The induction rotor of a woodworking spindle needs a conducting cage that turns with it at up to 11,900 rpm and delivers 9.6 N m in a four-pole field. It fills the 22 closed slots of a laminated core, 110 mm long and 69.3 across, each slot 6 by 4.4 mm with round ends and centred on a radius of 30.75, and it joins all the bars beyond both end faces of the core. The rotor sleeve inside is 53 mm across below the core and 50 above, balancing rings begin 13 mm below and 12 mm above the core, and the finished rotor must pass a 70 mm stator bore; we make 300 a year and no tool may cost more than 20,000 euros.

Twenty-two bars and two rings with no joints call for casting in place. The core stands in a simple die and A356 is poured through its slots. The alloy casts well but conducts less than pure aluminium, which costs some slip.

Each bar has 22 mm² of section. In a four-pole field a ring carries 1 / (2 sin 16.4°) = 1.77 times the bar current, so it needs at least 39 mm². Rings 10 high, between diameters 54 and 67, give over 60, so they run cooler than the bars.

The 67 leaves 1.5 mm all round in the stator bore. The 54 clears the sleeve by at least 0.5 mm and widens outward with 2 degrees of draft. The height leaves 3 and 2 mm to the balancing rings. Rims and end faces are turned after casting, so that the rotor starts near balance.

The model, in CadQuery:

```python
"""Rotor cage as finished. Heights count from the spindle's nose face; the core stands from 140 to 250.
Its rings are turned after casting: for the casting, set stock to the allowance on their rims and faces."""

from math import radians, tan
import cadquery as cq

DRAFT = 2
CORE_Z = 140
CORE_TOP = 250
BARS, BAR, BAR_R, END_RING_H, END_RING_D, END_RING_BORE = 22, (6, 4.4), 30.75, 10, 67, 54
stock = 0

cage = cq.Workplane("XZ")
for z, way in ((CORE_TOP, 1), (CORE_Z, -1)):
    lean, end = (END_RING_H + stock) * tan(radians(DRAFT)), z + way * (END_RING_H + stock)
    ring = [(END_RING_BORE / 2, z), (END_RING_D / 2 + stock, z), (END_RING_D / 2 + stock - lean * bool(stock), end), (END_RING_BORE / 2 + lean, end)]
    cage = cage.polyline(ring).close()
cage = cage.revolve(360, (0, 0, 0), (0, 1, 0))

bars = (
    cq.Workplane("XY", origin=(0, 0, CORE_Z))
    .polarArray(BAR_R, 0, 360, BARS)
    .slot2D(*BAR)
    .extrude(CORE_TOP - CORE_Z)
)

result = cage.union(bars)
```
